A toggle press for cable lugs must halt its handle just short of dead centre, and this small stop does it. It stands on a milled post of the steel frame, which offers a blind hole 4 mm in diameter and 12 mm deep; the post's flat top ends 4.5 mm from the hole's centre. With the press closed, the handle's flat underside must rest 2.4 mm above that top. If a user slams the press shut empty with 800 N, the lever turns this into about 3.7 kN straight down the hole. Used outdoors; one per tool, 3,000 a year.

The stop takes repeated blows on a small face, so it is turned from toughened 42CrMo4 bar and blackened.

Its head is 2.4 mm high, which sets the handle's closed position directly. At 7 mm across it stays 1 mm inside the post's edge. Under the head, the ring around the hole carries 3,700/25.9 = 143 MPa. The top keeps a 6 mm land inside its chamfer, at 131 MPa.

The shank is 10 mm long and knurled to 4.05 mm, so it drives tightly into the 4 mm hole with no thread or glue. For this the hole must be reamed to 4 H7 (4.000 to 4.012 mm): a hole left as drilled can come out 0.05 mm or more oversize, and the stud would then sit loose. The hole is 2 mm deeper than the shank, so the head always seats before the shank bottoms. The load then goes into the post's face, and the knurl only has to keep the stud from falling out.

The part in build123d (millimetres):

```python
"""Stop stud."""

from build123d import *

PIN_CHAMFER = 0.5
STUD_HEAD_D, STUD_HEAD_H = 7, 2.4
STUD_D = 4
STUD_L = 10
STUD_PRESS = 0.05
BASE = (Align.CENTER, Align.CENTER, Align.MIN)

with BuildPart() as stud:
    Cylinder(STUD_HEAD_D / 2, STUD_HEAD_H, align=BASE)
    with Locations((0, 0, -STUD_L)):
        Cylinder((STUD_D + STUD_PRESS) / 2, STUD_L, align=BASE)
    ends = stud.edges().filter_by(GeomType.CIRCLE).sort_by(Axis.Z)
    chamfer([ends[0], ends[-1]], PIN_CHAMFER)

result = stud.part
```
